On a welding robot, the cable harness comes out of the turret's hollow axis and has to turn sideways. Design the guard over that spot.

- Datum: turret axis, and the ridge of the turret's cast end face. The face falls away from the ridge by 1.2° to both sides (±y).
- Harness: a bundle 36 thick and two thin cables (9 and 5), out of a 55 bore on the axis. The bundle leaves toward +y, the two cables toward −y.
- Both exits take a rubber grommet of 36 bore, made for a 44 hole in a flat 3 mm panel, centred at x = −20 and 32 above the ridge.
- The turret's upright cheek begins at x = 42; its end face has a radius of 200.
- It rotates with the turret at up to 195°/s and hangs upside down, among spatter and dust.
- Twelve a year, with no money for moulds.

Twelve a year without a mould, and a shape with curves and flats together, points to sintered PA12. The hood is one shell with a 3 mm wall, which is also the panel thickness that the grommets need.

It is a round cap of 168 radius and 68 high, cut off flat at x = 36. That clears the cheek by 6. Sideways the harness has nearly the full radius, but the height sets its bend: 65 inside, less half the bundle, lets its middle rise 47 above the ridge, so with the bend begun 13 down in the bore its radius is about 60. The flat side is closed by a wall, with 30 mm corners; the top edge is rounded by 14.

A grommet won't seal on a curved wall. So a short round boss, 56 across, ends in a flat land at y ±169 on each side, with the 44 hole in it. At +y the bundle fills the grommet's 36 bore. At −y the two cables alone would leave about 92% of it open to spatter and dust, so that side takes a grommet of the same size with a membrane across its bore. The membrane is pierced 8 and 4, 1 less than each cable, so that it closes round them; they are drawn through before their plugs are fitted.

The lower edge follows the 1.2° slopes on both sides, and so meets the unmachined face without a gap. Three feet outside the round wall, away from the cheek, take M5 screws on a 179 radius that stays inside the turret's rim.

CAD program (OpenSCAD, mm):

```openscad
// Cable hood, drawn as if the arm stood on the floor: z = 0 is the arm's base face, and the ridge of the turret's end face lies at z = 320.

$fn = 96;
eps = 0.01;

TURRET_TOP = 320;
HOOD_R = 168;
HOOD_FRONT = 36;
HOOD_TOP = 388;
RIDGE = 1.2;
CLEARANCE = 5.5;  // M5

WALL = 3;
CORNER_R = 30;
TOP_R = 14;

HOOD_SCREWS = [for (a = [125, 180, 235]) (HOOD_R + 11) * [cos(a), sin(a)]];
HOOD_PORT = [-20, 352];  // x, z
GROMMET_HOLE = 44;
HOOD_LAND = HOOD_R + 1;

// centres of the front corners, shared by the outer and inner skins
corner_x = HOOD_FRONT - CORNER_R;
corner_y = sqrt(pow(HOOD_R - CORNER_R, 2) - pow(corner_x, 2));
corner_angle = atan2(corner_y, corner_x);

// Half section of a disc with a rounded top edge
module rim(r, wall) {
    f = TOP_R - wall;
    top = HOOD_TOP - wall;
    polygon([
        [0, TURRET_TOP - 10],
        [r, TURRET_TOP - 10],
        for (t = [0:5:90]) [r - f + f * cos(t), top - f + f * sin(t)],
        [0, top]
    ]);
}

// Round bar along y through the port's centre
module port(d, length) {
    translate([HOOD_PORT[0], 0, HOOD_PORT[1]])
        rotate([-90, 0, 0])
            cylinder(d = d, h = length, center = true);
}

module skin(wall) {
    hull() {
        rotate([0, 0, corner_angle])
            rotate_extrude(angle = 360 - 2 * corner_angle, $fn = 360)
                rim(HOOD_R - wall, wall);
        for (side = [-1, 1])
            translate([corner_x, side * corner_y, 0])
                rotate_extrude()
                    rim(CORNER_R - wall, wall);
    }
    // flat lands for the grommets
    port(GROMMET_HOLE + 12 - 2 * wall, 2 * (HOOD_LAND - wall));
}

// Space below the turret's ridged end face
module turret_end() {
    fall = 200 * tan(RIDGE);
    rotate([90, 0, 90])
        linear_extrude(height = 440, center = true)
            polygon([
                [-200, 290],
                [200, 290],
                [200, TURRET_TOP - fall],
                [0, TURRET_TOP],
                [-200, TURRET_TOP - fall]
            ]);
}

difference() {
    union() {
        skin(0);
        for (p = HOOD_SCREWS)
            translate([p[0] * 0.98, p[1] * 0.98, TURRET_TOP - 10])
                cylinder(d = 26, h = 16);
    }
    skin(WALL);
    turret_end();
    port(GROMMET_HOLE, 400);  // the grommet at -y has a membrane, pierced for the two thin cables
    for (p = HOOD_SCREWS)
        translate([p[0], p[1], TURRET_TOP + 6 - 12])
            cylinder(d = CLEARANCE, h = 12 + eps);
}
```
